When somebody pushes on a robot's control mast with 200 N, 1,000 mm above the floor, the 3 mm rear wall that it is screwed to must not bend. A stiffener is needed on each side of the centre line behind that wall, whose inner face is 422 mm behind the robot's middle; the mast's screws are at heights of 385 and 462 mm in a plate 64 mm wide, and 20 mm wall holes centred 50 mm off the centre line must stay free. An aluminium shelf (top at 136 mm, solid from 371 mm back) and a rim 44 mm wide (underside at 474 mm) are there to support it, and 120 pieces a year are wanted.

The push becomes a couple at the two rows of screws: 200 × 615 / 77 = 1.6 kN inward at the top and 1.4 kN outward below. A strip standing on edge between shelf and rim takes that to both, and the wall only passes it on.

Spanning 338 mm, the pair sees 77 N m at the lower screws, or 39 N m each. With 6 x 44 mm, the section modulus is 1,936 mm³ and the stress 20 MPa, low enough for 5052 softened by welding. The 44 mm depth matches the rim's width.

Each rib touches the 64 mm plate's edge and so lies 32 to 38 mm off the centre line, 2 mm clear of the wall's holes. It is a plain laser-cut rectangle, welded to shelf, rim, wall and plate.

The model, in FreeCAD:

```python
"""Mast rib. Stands behind each side of the mast, from shelf to rim, so that a push on the mast doesn't bend the wall.
Drawn lying flat: x runs back from the robot's middle, y runs up from the shelf's top, and z is the thickness."""

import FreeCAD as App
import Part
from FreeCAD import Vector

SHEET = 3
PLATE = 6
HEAVY = 8
HALF = 850 / 2
INNER = HALF - SHEET
WALL_TOP = 480
RIM_W = 44
CASTOR_H = 128
SHELF_TOP = CASTOR_H + HEAVY

RIB_H = WALL_TOP - PLATE - SHELF_TOP

rib = Part.makeBox(RIM_W, RIB_H, PLATE, Vector(INNER - RIM_W, 0, 0))

result = rib
Part.show(result)
```
